The figure's feet need toes: three on each, spread like a big bird's. One design should fit both feet, 120 a year.

Datum is the foot's upright axis at sole level. The foot is already there in soft foam, an oval 174 mm long and 164 wide at the sole, narrowing to 146 x 140 at 123 mm up, where its middle lies 5 mm behind the axis. Higher up the legs differ: at 144 mm the left one's front stands 64 mm ahead of the axis, the right one's 70. Wrinkles up to 2 mm deep cross the foot's sides. Your part is bonded to its front. Three hard claws follow, each with a root 56 mm high and 66 wide; their roots stand 148 mm from the axis, one straight ahead and one 38 degrees to each side. The soles lie level with the top of a steel base frame, which supports them only in part: its rail runs fore and aft from 2 to 40 mm outside the axis, and a cross member lies under the left foot's inner toe and the inner half of its middle one, but under none of the right foot's. Children will step on them, in the wet.

Children tread here, so the toes should give and spring back. I mould them in self-skinning foam, whose closed surface sheds water and carries the colour. If the tops simply fell from the foot to the claw, even their flattest part would slope 27 degrees, which takes a friction of 0.5, and the last 25 mm up to 44 degrees: a wet shoe could slip off. So I cut them level at 62 mm. That leaves a tread some 47 mm deep before each claw, and behind it a riser up to 36 mm high. A smooth wet skin is slippery even when level, so the tops get a flexible polyurethane coat with fine grit, tinted like the skin, which grips with 0.5 or more in the wet. The foam is cleaned of release agent and sanded first, so that the coat holds.

Three separate toes would mean three joints to peel. I make one piece, with the same toe repeated at -38, 0 and 38 degrees and merged at the root. It is symmetrical, so one mould serves both feet.

Each toe falls from high at the foot to 58 mm at its tip, where a flat end 70 mm wide frames the claw's root. The underside is cut flat to rest on the frame. But the side toes' tips stand 91 mm to the side of the axis, and both outer toes and the right foot's inner one overhang the rail, so there the glue joint alone would carry the child. 40 kg on a claw's root is 400 N x 56 mm = 22 N m; on a joint some 75 mm wide and 62 high, not counting the thin lip above, that would pull with 0.47 N/mm2, and soft foam tears at about 0.1. So I ask the frame's designer for shelves of 6 mm steel under these three, welded flush with its top, each on a rib that is welded down the rail's side. They reach 120 mm to the side of the axis and 140 mm ahead of it, and are trimmed so that no steel edge stands out beside a toe. The inner half of the right foot's middle toe overhangs too, so the inner shelf there runs on under it, to 150 mm ahead of the axis. The frame still lacks these shelves, and must get them before the toes are made. The forms narrow upward, so the mould opens straight up.

The back is hollowed to a smooth form of the foot, but 0.5 mm tighter, which presses most of the glue line shut. It does not close it all round: the foot's wrinkles leave gaps of up to 1.5 mm, and the top edge stands about 0.6 mm off the left leg, while the right leg presses some 4 mm into it. So the wrinkles and the top edge are filled with flexible polyurethane sealant when the toes are bonded.

CAD program (CadQuery, mm):

```python
"""Toes."""

import math
import cadquery as cq

FOOT = [(-87, 77, 87, 77, 82, 2.6, 0.5), (-81, 130, 81, 130, 79, 2.6, 0.5), (-68, 200, 78, 200, 70, 2.4, 0.5)]
TOE = [(x, high, x, -high - 2, half, 3, 0.5) for x, high, half in ((-35, 165, 26), (-70, 140, 35), (-95, 98, 40), (-122, 82, 41), (-148, 58, 35))]
TOE_TREAD_Z, TOE_RISER = 62, (100, 90, 200)  # the tops are level ahead of a cone round the foot (radius below and above, height), and get a flexible gritted coat
TOE_SPLAY = (-38, 0, 38)
SKIN_STEP = 12  # the usual spacing of sculpted sections and their points


def totals(steps):
    """The running totals of the steps, from 0."""
    out = [0]
    for step in steps:
        out.append(out[-1] + step)
    return out


def stretch(marks, s):
    """The index of the stretch between marks that holds s."""
    return min(sum(m <= s for m in marks), len(marks) - 1) - 1


def flow(rows, step):
    """Rows at even steps on a smooth curve through the given ones."""
    runs = [math.hypot((math.dist(a[:2], b[:2]) + math.dist(a[2:4], b[2:4])) / 2, a[4] - b[4]) for a, b in zip(rows, rows[1:])]
    rates = [[(v - u) / h for u, v in zip(a, b)] for a, b, h in zip(rows, rows[1:], runs)]
    slopes = [rates[0], *([(p * k + q * h) / (h + k) for p, q in zip(a, b)] for a, b, h, k in zip(rates, rates[1:], runs, runs[1:])), rates[-1]]
    marks = totals(runs)
    count, out = max(round(marks[-1] / step), 12), []
    for i in range(count + 1):
        s = marks[-1] * i / count
        k = stretch(marks, s)
        t, h = (s - marks[k]) / runs[k], runs[k]
        out.append([(1 + 2 * t) * (1 - t) ** 2 * a + t * (1 - t) ** 2 * h * p + t * t * (3 - 2 * t) * b + t * t * (t - 1) * h * q for a, b, p, q in zip(rows[k], rows[k + 1], slopes[k], slopes[k + 1])])
    return out


def arch(row, count):
    """Evenly spaced points (x, y, z) of half a section, each with its outward normal."""
    x0, z0, x1, z1, half, full, mid = row
    depth, fine = math.hypot(x1 - x0, z1 - z0), []
    for k in range(241):
        c, s = math.cos(k * math.pi / 240), math.sin(k * math.pi / 240) * (k < 240)
        r = (abs(c) ** full + s ** full) ** (-1 / full)
        fine.append((depth * (mid - r * c * (mid if c > 0 else 1 - mid)), half * r * s))
    run, ux, uz, out = totals(map(math.dist, fine, fine[1:])), (x1 - x0) / depth, (z1 - z0) / depth, []
    for j in range(count + 1):
        k = stretch(run, run[-1] * j / count)
        (a, b), (c, d), h = fine[k], fine[k + 1], run[k + 1] - run[k]
        t = (run[-1] * j / count - run[k]) / h
        u, y = a + (c - a) * t, (b + (d - b) * t) * (j < count)
        out.append(((x0 + ux * u, y, z0 + uz * u), (ux * (b - d) / h, (c - a) / h, uz * (b - d) / h)))
    return out


def flank(rows, step=SKIN_STEP, grown=0):
    """The points of one side of a sculpted form, section by section."""
    sections = flow(rows, step)
    count = max(round(max(1.2 * (math.dist(r[:2], r[2:4]) / 2 + r[4]) for r in sections) * 1.3 / step), 12)
    return [
        [(p[0] + n[0] * grown, (p[1] + n[1] * grown) * (0 < j < count), p[2] + n[2] * grown) for j, (p, n) in enumerate(arch(row, count))]
        for row in sections
    ]


def sculpt(rows, **how):
    """The solid of a sculpted form, both sides of the plane at y = 0."""
    wires = []
    for points in flank(rows, **how):
        arcs = [cq.Edge.makeSpline([cq.Vector(a, s * b, c) for a, b, c in points], parameters=list(range(len(points)))) for s in (1, -1)]
        wires.append(cq.Wire.assembleEdges(arcs))
    return cq.Workplane(obj=cq.Solid.makeLoft(wires))


def sole(rows, **how):
    """A form whose underside is cut flat."""
    return sculpt(rows, **how).intersect(cq.Workplane("XY").box(800, 400, 400, centered=(True, True, False)))


toe = sole(TOE, step=8)
form = toe.rotate((0, 0, 0), (0, 0, 1), TOE_SPLAY[0])
for angle in TOE_SPLAY[1:]:
    form = form.union(toe.rotate((0, 0, 0), (0, 0, 1), angle))

ankle = [(a, b - FOOT[0][1], c, d - FOOT[0][1], *rest) for a, b, c, d, *rest in [(-88, 67, 88, 67, 82, 2.6, 0.5), *FOOT[1:], (-62, 260, 80, 260, 68, 2.4, 0.5)]]
tread = (
    cq.Workplane("XY", origin=(0, 0, TOE_TREAD_Z))
    .box(800, 400, 400 - TOE_TREAD_Z, centered=(True, True, False))
    .cut(cq.Workplane(obj=cq.Solid.makeCone(*TOE_RISER)))
)

form = form.cut(sculpt(ankle, grown=-0.5)).cut(tread)

result = cq.Workplane(obj=max(form.solids().vals(), key=lambda s: s.Volume()))
```
